With the power off, someone steers our carrier by hand from the front. This grip is what they hold. It sits on the middle of a crosswise rod: Ø16, with two upright flats 13.4 mm apart. Take the rod's axis as datum. An M3 × 16 screw comes up through the rod, its head bearing 2 mm below the axis. The grip mustn't twist on the rod, and must stand a hand's 250 N straight down as well as pushes to either side. There is free room for 20 mm ahead of the axis. It should be comfortable to a bare hand in the cold. Quantity: 20 a year.

A bare hand on a cold morning speaks for plastic, and twenty a year rules out a mould. Black acetal bar turns cleanly and takes a thread, so the grip is turned and its saddle milled afterwards.

It is Ø20 and tops out 19 mm above the rod's axis. The saddle copies the rod's section with 0.1 mm of play across the flats. Its two sides, 3.25 mm thick, reach 1 mm below the axis and lie against the flats, so the screw doesn't have to stop it turning. A hand's 250 N goes straight into the saddle and not into the thread. A square top rim would cut into the bare palm that pushes on it, and a square lower rim into the fingers, so the lathe rounds the top rim to a 2 mm radius and the lower one to 0.5 mm. The saddle's own edges lie against the rod, no further off than the 0.1 mm of play. A radius there would only open a groove beside the rod, so they are just deburred.

The M3 thread runs 7 mm up from the saddle. The screw's tip ends 14 mm above the axis and so engages 6 mm, two diameters, which suits a soft material.

The part in CadQuery (millimetres):

```python
"""Knob. It sits astride the tie rod; the origin is on the rod's axis."""

import cadquery as cq

PITCH = {3: 0.5, 4: 0.7, 5: 0.8, 6: 1}  # metric coarse threads
TIE_D, TIE_W = 16, 13.4
KNOB_D, KNOB_TOP, KNOB_SKIRT, KNOB_PLAY = 20, 19, 1, 0.1
KNOB_THREAD_L = 7
KNOB_TOP_R, KNOB_LOW_R = 2, 0.5  # rims, rounded for a bare hand


def tapped_hole(d, depth):
    """A blind thread, drilled three pitches deeper."""
    thread = cq.Workplane("XY").circle(d / 2).extrude(depth)
    drill = cq.Workplane("XY").circle((d - PITCH[d]) / 2).extrude(depth + 3 * PITCH[d])
    return thread.union(drill)


# Turned before the saddle is milled, whose edges are only deburred
knob = (
    cq.Workplane("XY", origin=(0, 0, -KNOB_SKIRT))
    .circle(KNOB_D / 2)
    .extrude(KNOB_TOP + KNOB_SKIRT)
    .faces(">Z")
    .edges()
    .fillet(KNOB_TOP_R)
    .faces("<Z")
    .edges()
    .fillet(KNOB_LOW_R)
)

saddle = (
    cq.Workplane("YZ")
    .circle(TIE_D / 2)
    .extrude(KNOB_D, both=True)
    .intersect(cq.Workplane("XY").box(3 * KNOB_D, TIE_W + KNOB_PLAY, 2 * TIE_D))
)

result = knob.cut(saddle).cut(tapped_hole(3, TIE_D / 2 + KNOB_THREAD_L))
```
